Three fingers of a prosthetic hand need a soft outer segment at their tips, 150 a year. It goes on an aluminium bone 7.5 mm wide. Measured from the middle joint's axis, the bone reaches 44 mm, bends 15° toward the palm from 27 mm on, and has two 2.5 mm cross holes at about 24 and 30 mm. The joint folds from 10.5° to 101°, and the next segment's skin reaches 5.9 mm past its axis, so nothing may jam there. The tip presses with 6 N for long spells and about 10 N briefly, on smooth and uneven things. Fingers stand at least 20 mm apart at the knuckles, but in a fist their tips close in to about 17 mm from middle to middle.

A fingertip has to mould itself to what it holds and keep its grip, so it is silicone. It is transfer moulded straight over the bone. The silicone flows through the two cross holes and locks itself, so a pull along the finger can't strip it.

The skin is up to 15.8 mm wide, which leaves about 4 mm of silicone on each side of the bone and a gap to the next finger, down to about 2 mm between the tips in a fist. It follows the bone's 15° bend and ends in a 7 mm dome at 50 mm, 6 mm past the bone's tip. A push on the very end lands on rubber too.

The root is cut back on a slant. On the back of the finger the skin starts 4.6 mm from the joint, but on the palm side only at about 16 mm, where the two segments close on each other at 101°.

The model, in CadQuery:

```python
"""Finger end skin."""

import math
import cadquery as cq

COUPLER = 9.1
COUPLER_ANGLE = 30
TONGUE_W = 7.5
TONGUE_R = 3.2
COUPLER_R = 2.6
FOLD_ROOM, FOLD_ROOM_END = [(-6, -3), (1.1, -2.5), (3.2, 3.2)], 14.7  # where each step of the end bone's pocket starts, and its roof
BONE_FILLET = 2.2
SKIN_KEY_D = 2.5
END_SKIN = [(4, 7.4, -7.4, 7.2, 2.7), (7, 7.9, -7.8, 7.7, 2.7), (17, 7.9, -7.8, 7.4, 2.7), (27, 7.8, -7.8, 7, 2.7), (36, 7.7, -9.4, 4.8, 2.6), (43, 7.4, -10.4, 2.4, 2.4)]
SHORT_SKIN = [(4, 7.2, -7.4, 7.2, 2.7), (7, 7.5, -7.8, 7.6, 2.7), (14, 7.4, -7.8, 7.3, 2.7), (21, 7.3, -7.7, 6.8, 2.7), (28, 7.2, -8.8, 5, 2.6), (34, 7, -9.6, 3, 2.4)]
TIP_DOME, TIP_BEND = 7, 15


def polar(r, angle, center=(0, 0)):
    return center[0] + r * math.cos(math.radians(angle)), center[1] + r * math.sin(math.radians(angle))


def oval(x, half, bottom, top, above, below, mid):
    """A section across X; a fullness of 2 is an ellipse, one of 4 nearly square."""
    points = []
    for k in range(24):
        c, s = polar(1, 15 * k - 82.5)
        n = above if s > 0 else below
        r = (abs(c) ** n + abs(s) ** n) ** (-1 / n)
        points.append(cq.Vector(x, half * r * c, mid + (top - mid if s > 0 else mid - bottom) * r * s))
    return cq.Wire.assembleEdges([cq.Edge.makeSpline(points, periodic=True, parameters=list(range(25)))])


def even(rows, count):
    """Rows at even steps, on curves that pass through the given ones and never overshoot them."""
    steps = [math.hypot(b[0] - a[0], max(abs(v - u) for u, v in zip(a[1:4], b[1:4]))) for a, b in zip(rows, rows[1:])]
    rates = [[(v - u) / h for u, v in zip(a, b)] for a, b, h in zip(rows, rows[1:], steps)]
    slopes = [rates[0], *([2 * p * q / (p + q) if p * q > 0 else 0 for p, q in zip(a, b)] for a, b in zip(rates, rates[1:])), rates[-1]]
    out = []
    for i in range(count):
        s, k = i * sum(steps) / (count - 1), 0
        while k < len(steps) - 1 and s > steps[k]:
            s, k = s - steps[k], k + 1
        t, h = s / steps[k], steps[k]
        out.append([(1 + 2 * t) * (1 - t) ** 2 * a + t * (1 - t) ** 2 * h * p + t * t * (3 - 2 * t) * b + t * t * (t - 1) * h * q
                    for a, b, p, q in zip(rows[k], rows[k + 1], slopes[k], slopes[k + 1])])
    return out


def body(rows, dome, count):
    """A smooth solid along X through rows; dome rounds the far end."""
    rows = [(x, half, bottom, top, full, full, (bottom + top) / 2) for x, half, bottom, top, full in rows]
    x, half, bottom, top, above, below, middle = rows[-1]
    for angle in (20, 40, 58, 72, 82):
        f, out = polar(1, angle)
        z = middle - dome * out * math.tan(math.radians(TIP_BEND))
        rows.append((x + dome * out, half * f, z + (bottom - middle) * f, z + (top - middle) * f, 2 + (above - 2) * f, 2 + (below - 2) * f, z))
    return cq.Workplane(obj=cq.Solid.makeLoft([oval(*r) for r in even(rows, count)]))


COUPLER_PIN = polar(COUPLER, -COUPLER_ANGLE)


def end_skin_root():
    """What is kept free of silicone at the root of the end segment, so that it folds past the base segment."""
    return (
        cq.Workplane("XZ")
        .polyline([(0, 12), (4.6, 12), (4.6, 5.9), (6.6, 3.2), (7.6, 0), (12.6, -3.4), (15.4, -4.2), (16, -12), (0, -12)])
        .close()
        .extrude(12, both=True)
    )


def end_bone_keys(short):
    """The silicone keys through these holes."""
    bend = (SHORT_SKIN if short else END_SKIN)[3][0]
    return [(bend - 3, -0.4), (bend + 3, -1.1)]


def end_bone_blank(short):
    """The tongue on the middle pin, the boss of the coupler pin, and a blade with the fingertip's bend"""
    rows = SHORT_SKIN if short else END_SKIN
    bend, tip, top = rows[3][0], rows[-1][0] + 1, FOLD_ROOM[-1][1] + 1
    drop = (tip - bend) * math.tan(math.radians(TIP_BEND))
    bone = (
        cq.Workplane("XZ")
        .moveTo(*polar(TONGUE_R, 108))
        .threePointArc(polar(TONGUE_R, 176), polar(TONGUE_R, 244))
        .lineTo(*polar(COUPLER_R, 244, COUPLER_PIN))
        .threePointArc(polar(COUPLER_R, 264, COUPLER_PIN), polar(COUPLER_R, 284, COUPLER_PIN))
        .lineTo(16, -5)
        .lineTo(bend, -3.2)
        .lineTo(tip, -1.7 - drop)
        .lineTo(tip, 1.7 - drop)
        .lineTo(bend, 2.4)
        .lineTo(15, top)
        .lineTo(2.8, top)
        .close()
        .extrude(TONGUE_W / 2, both=True)
    )
    bone = (
        bone.edges("|Y")
        .edges(cq.selectors.BoxSelector((FOLD_ROOM_END, -10, -20), (bend + 0.1, 10, 20)))
        .fillet(2 * BONE_FILLET)
    )
    bone = bone.edges("|Y").edges(">X").fillet(1.2)
    keys = cq.Workplane("XZ").pushPoints(end_bone_keys(short)).circle(SKIN_KEY_D / 2).extrude(6, both=True)
    return bone.cut(keys)


def end_skin_form(short):
    return body(SHORT_SKIN if short else END_SKIN, dome=TIP_DOME, count=36).cut(end_skin_root())


short = False

result = end_skin_form(short).cut(end_bone_blank(short))
```
